A nitrogen-filled dry cabinet needs a floor that closes its chamber gas-tight and takes the feet of four shelf uprights, each bringing up to 1.35 kN of goods; 300 are needed a year. Measured from the centreline and the cabinet's rear face, the side walls' inner faces stand at ±599 mm and the back's at 1 mm, while the front frame's face is at 650 mm. The side walls turn inward at both ends and finish in upright lips, 20 mm deep, that pass the floor at ±574 to 576 mm at the rear (doubled by the back's flange) and ±570 to 571 mm at the front; the uprights stand at 85 and 535 mm, two base channels 106 mm wide lie below at 75 and 586 mm, a door rail stands on the front edge, and a plinth's flange lies 68 mm below the floor's upper face.

The floor must seal against every wall and pass the uprights' load down. The base channels underneath do the bending work, so I laser-cut and fold it from 1 mm DC01. Flanges 30 mm deep turn down at the sides and rear and lie flat on the walls, which gives a lap to weld below the chamber.

The walls' lips pass through slits with 0.2 mm to spare, a gap narrow enough to weld tight. Small tongues reach into the corners behind the lips, again to within 0.2 mm. Without them, slots 1 to 2 mm wide would stay open there. Holes of up to 2.5 by 2 mm still remain at the tongues' ends and beside the rear lips, where the bends need relief. The chamber leaks until each of them is filled with weld.

At the front the sheet folds down 68 mm and then back 20 mm. That return gives the plinth's flange a flat face to weld to, and the two folds make a stiff channel of the edge under the door rail. The seams are sealed as well.

The model, in FreeCAD:

```python
"""Floor. It reaches to a weld's gap from every wall and lip, save at the bends' reliefs, and is welded tight to them, reliefs included."""

import math

import FreeCAD as App
import Part
from FreeCAD import Vector

T = 1
BEND_R, RELIEF = 0.8, 2.5 * T  # inside radius, in thicknesses; from a bend's outer face to the end of its relief
WIDTH, DEPTH, HEIGHT, CLEARANCE = 1200, 650, 1831, 105
HALF = WIDTH / 2
TOP_H = 22
SHELL_TOP = HEIGHT - TOP_H
REAR_RETURN, FRONT_RETURN, LIP = 25, 30, 20
OPENING = HALF - FRONT_RETURN
TIER = 545
LEVELS = [SHELL_TOP - k * TIER for k in (3, 2, 1, 0)]  # floor, two cross rails, head
FLOOR_Z, FLOOR_FLANGE = LEVELS[0], 30


def rounded(points, radius):
    """Edges of an open polyline with its square corners rounded."""
    edges, start = [], points[0]
    for before, corner, after in zip(points, points[1:], points[2:]):
        a, b = (before - corner).normalize(), (after - corner).normalize()
        middle = corner + (a + b) * (radius * (1 - math.sqrt(0.5)))
        end = corner + b * radius
        edges.append(Part.LineSegment(start, corner + a * radius).toShape())
        edges.append(Part.Arc(corner + a * radius, middle, end).toShape())
        start = end
    return edges + [Part.LineSegment(start, points[-1]).toShape()]


def section(*points, t=T, bend=BEND_R):
    """Folded sheet seen end-on. The points follow its outer face, and all bends are square and turn the same way."""
    points = [Vector(*p) for p in points]
    along = [(b - a).normalize() for a, b in zip(points, points[1:])]
    normal = along[0].cross(along[1])
    left = [normal.cross(d) for d in along]
    inner = [points[0] + left[0] * t]
    inner += [p + (a + b) * t for p, a, b in zip(points[1:], left, left[1:])]
    inner.append(points[-1] + left[-1] * t)
    edges = rounded(points, (bend + 1) * t)
    edges.append(Part.LineSegment(points[-1], inner[-1]).toShape())
    edges += rounded(inner[::-1], bend * t)
    edges.append(Part.LineSegment(inner[0], points[0]).toShape())
    return Part.Face(Part.Wire(edges))


edge, skirt, gap = HALF - T, CLEARANCE + T - FLOOR_Z, 0.2
rear_lips, front_lip = HALF - REAR_RETURN, OPENING + T / 2

y = 3 * T
plate = section((edge, y, -FLOOR_FLANGE), (edge, y, 0), (-edge, y, 0), (-edge, y, -FLOOR_FLANGE))
plate = plate.extrude(Vector(0, DEPTH - 5 * T, 0))

x = rear_lips - 2 * T
rear = section((-x, LIP, 0), (-x, T, 0), (-x, T, -FLOOR_FLANGE)).extrude(Vector(2 * x, 0, 0))

x = OPENING - gap
front = section((-x, DEPTH - LIP, skirt), (-x, DEPTH, skirt), (-x, DEPTH, 0), (-x, DEPTH - LIP, 0))
front = front.extrude(Vector(2 * x, 0, 0))

floor = plate.multiFuse([rear, front]).removeSplitter()

# slits for the lips of sides and back
slits = []
for x in (-rear_lips, rear_lips):
    slits.append(Part.makeBox(2 * (T + gap), LIP + gap, T, Vector(x - T - gap, 0, -T)))
    slits.append(Part.makeBox(4 * T, T + RELIEF, T, Vector(x - 2 * T, 0, -T)))
for x in (-front_lip, front_lip):
    slits.append(Part.makeBox(T + 2 * gap, LIP + gap, T, Vector(x - T / 2 - gap, DEPTH - LIP - gap, -T)))
floor = floor.cut(slits[0].multiFuse(slits[1:]))

# tongues into the sides' returns
tongues = []
for y, start in ((3 * T, rear_lips + 2 * T), (DEPTH - 3 * T, OPENING + 2 * T)):
    for x in (start, RELIEF - edge):
        tongues.append(Part.makeBox(edge - RELIEF - start, 2 * (2 * T - gap), T, Vector(x, y - 2 * T + gap, -T)))

result = floor.multiFuse(tongues).removeSplitter()
Part.show(result)
```
